- Sets how deep a tool's shank goes into a collet chuck; the shank's end rests on it.
- Datum: the chuck's gauge plane, z toward the tool.
- Chuck bore: thread M22 x 1.5 from z 23 back to z -17, run-out included. A plain 20.5 mm chamber follows to z -21 and ends in a 118 degree drill point. The screw enters from the front.
- Its front face must set anywhere from z 5 to z 20, and stay behind z 23, where the collet's room begins.
- Shanks: 2 to 20 mm.
- Friction ring: bought O-ring, 16 mm inside, 3 mm cord. It drags in the chuck's thread and keeps the setting.
- Adjusted with a plain screwdriver from either end.
- Coolant at 70 bar comes from behind, through a 14 mm passage that opens into the drill point, and needs 28 mm² of way through, that of a 6 mm bore.
- Quantity: 8,000 a year.

A single central coolant hole would let thin shanks through, so two 4.3 mm holes stand either side of a solid middle. Together they pass 29 mm².

The screw is turned from 42CrMo4 bar and hardened to about 42 HRC, so that shanks and screwdrivers mark it less. A slot 2.5 mm deep crosses each end, 2 mm wide at the rear and 1.2 mm at the front, where it takes a 1 mm blade. A 2 mm slot at the front would miss two needs: a 2 mm shank could drop into it and sit 2.5 mm too deep, and once a wide shank covers the holes it would pass only 10 mm², 18 mm² short of the 28 mm² needed. So the front end is milled 3 mm down on both sides of a 4 mm wide rib that runs across it between the holes, and the front slot crosses only this rib. The thinnest shank rests on the rib, with 0.4 mm on each side of the slot. Under a wide shank the holes stay open: the half of each hole's rim that faces away from the rib is 6.8 mm long and the gap 3 mm high, which gives 20 mm², more than the hole's own 14.5 mm².

The rib lies across any coolant bore in the middle of a shank, and leaves 11 mm² of a 6 mm bore open. For such a tool the screw is turned back one turn from the rear once the collet is tight, which settings from z 5.7 up allow. The 1.5 mm gap then opens 28 mm² round the bore. The shank no longer rests on the screw, so the collet alone holds it against the thrust of the cut.

Settings from z 5 to z 5.7 miss the coolant's need for such a tool, as the screw bottoms first. At z 5 it goes back only 0.75 mm. Along the 17.7 mm outline of the bore's covered part this adds 13 mm² to the 11 mm², which makes 24 mm², 4 mm² short. Before the screw is made, its front end must be made 0.8 mm shorter, with rib and slot set back as much. The front face then bottoms at z 3.4, and z 5 allows the whole turn.

The rear 9 mm is a plain 20 mm pilot. It guides the screw into its thread and bottoms in the drill point with the front face at z 4.2, before the screw's thread reaches the end of the chuck's.

The O-ring's groove is 16.6 mm across and 4 mm wide. The ring stands 22.6 mm over it, so the thread squeezes it. The groove leaves 1.25 mm of wall outside the coolant holes.

CAD program (OpenSCAD, mm):

```openscad
// Stop screw. Here z runs from its rear end toward the tool, not from the chuck's gauge plane.

$fn = 96;

chamfer = 1;
stop_d = 22;
stop_l = 26;
stop_pilot_d = 20;
stop_pilot_l = 9;
stop_slot_w = 2;
stop_slot_depth = 2.5;
stop_front_slot_w = 1.2;
stop_rib_w = 4;
stop_rib_h = 3;
coolant_d = 4.3;
coolant_r = 4.9;
ring_groove_d = 16.6;
ring_groove_w = 4;
ring_z = 17;
eps = 0.01;

major = stop_d / 2;
pilot = stop_pilot_d / 2;
groove_back = ring_z - ring_groove_w / 2;
groove_front = ring_z + ring_groove_w / 2;

// Plain pilot, which leads the screw into its thread and bottoms in the chamber; thread; groove for the ring
module body() {
    rotate_extrude()
        polygon([
            [0, 0],
            [pilot - chamfer, 0],
            [pilot, chamfer],
            [pilot, stop_pilot_l],
            [major, stop_pilot_l + major - pilot],
            [major, groove_back - chamfer],
            [major - chamfer, groove_back],
            [ring_groove_d / 2, groove_back],
            [ring_groove_d / 2, groove_front],
            [major - chamfer, groove_front],
            [major, groove_front + chamfer],
            [major, stop_l - chamfer],
            [major - chamfer, stop_l],
            [0, stop_l]
        ]);
}

difference() {
    body();

    // Coolant holes beside the middle, which is solid between the slots and carries the rib
    for (a = [0, 180])
        rotate([0, 0, a])
            translate([coolant_r, 0, -eps])
                cylinder(d = coolant_d, h = stop_l + 2 * eps);

    // Front end milled down on both sides of a rib, on which the tool's end rests clear of the coolant holes
    for (side = [-1, 1])
        translate([side * (stop_rib_w / 2 + stop_d), 0, stop_l])
            cube([2 * stop_d, 2 * stop_d, 2 * stop_rib_h], center = true);

    // A screwdriver slot at each end; the front one crosses the rib and is narrower than the thinnest shank
    for (slot = [[0, stop_slot_w], [stop_l, stop_front_slot_w]])
        translate([0, 0, slot[0]])
            cube([2 * stop_d, slot[1], 2 * stop_slot_depth], center = true);
}
```
